Rear mount for a tubular thruster under a buoy's hull. Take the datum on the tube's centre line, in the plane of the mount's front face.

The tube is aluminium, 72 mm outside, and the mount stands on its top. The hull brings two M3 bolts, parallel to the tube, 16 mm apart and 46 mm above the centre line. A radial M3 countersunk screw, which holds a ring inside the tube, comes down through the top 4 mm ahead of the datum face, so the mount has to let it through and seat its head. Worst case, the mount takes the full 75 N of thrust along the tube, and the front mount only keeps the tube from tipping. It lives in sea water. We build 300 a year.

An L-shape answers both jobs: an upright for the bolts and a foot for the screw. I mill it in one piece from 6061-T6, to be welded to the tube along both sides of the foot.

The upright is 3 mm thick and 30 mm wide. The bolts sit 6.5 mm above the foot's top, so 75 N bends it with 490 N mm; on a section modulus of 45 mm³ that is 11 MPa. It rises to 54 mm, which leaves 6.3 mm of metal over the holes.

The foot reaches 12 mm forward, so the screw has metal all round, and each weld gets 15 mm of length with the upright's thickness. At 3.5 mm it holds the whole countersink. Its underside is a saddle of 36 mm radius, so it sits on the tube without rocking.

CAD program (build123d, mm):

```python
"""Bracket. Its origin lies on the tube's centre line, in the upright's front face."""

from build123d import *

M3_CLEAR = 3.4
TUBE_D = 72
VANE_SCREW_X = 113.5
SINK_D = 6.5
UPRIGHT_X, UPRIGHT_T, UPRIGHT_TOP = 117.5, 3, 54
BRACKET_W, BRACKET_CORNER = 30, 3
FOOT_L, FOOT_T = 12, 3.5
MOUNT_PITCH, MOUNT_HIGH = 16, 46  # two holes for M3


def radial(z, angle, radius):
    """A place on a round piece's side, with its own z pointing outward."""
    return Rot(0, 0, angle) * Pos(radius, 0, z) * Rot(0, 90, 0)


def countersunk(depth):
    CounterSinkHole(M3_CLEAR / 2, SINK_D / 2, depth, counter_sink_angle=90)


with BuildPart() as bracket:
    with BuildSketch() as upright:
        Rectangle(BRACKET_W, UPRIGHT_TOP, align=(Align.CENTER, Align.MIN))
        fillet(upright.vertices().group_by(Axis.Y)[-1], BRACKET_CORNER)
        Circle(TUBE_D / 2, mode=Mode.SUBTRACT)
        with Locations((-MOUNT_PITCH / 2, MOUNT_HIGH), (MOUNT_PITCH / 2, MOUNT_HIGH)):
            Circle(M3_CLEAR / 2, mode=Mode.SUBTRACT)
    extrude(amount=UPRIGHT_T)
    with BuildSketch():
        Rectangle(BRACKET_W, UPRIGHT_TOP, align=(Align.CENTER, Align.MIN))
        Circle(TUBE_D / 2 + FOOT_T, mode=Mode.INTERSECT)
        Circle(TUBE_D / 2, mode=Mode.SUBTRACT)
    extrude(amount=-FOOT_L)
    with Locations(radial(VANE_SCREW_X - UPRIGHT_X, 90, TUBE_D / 2 + FOOT_T)):
        countersunk(2 * FOOT_T)

result = bracket.part
```
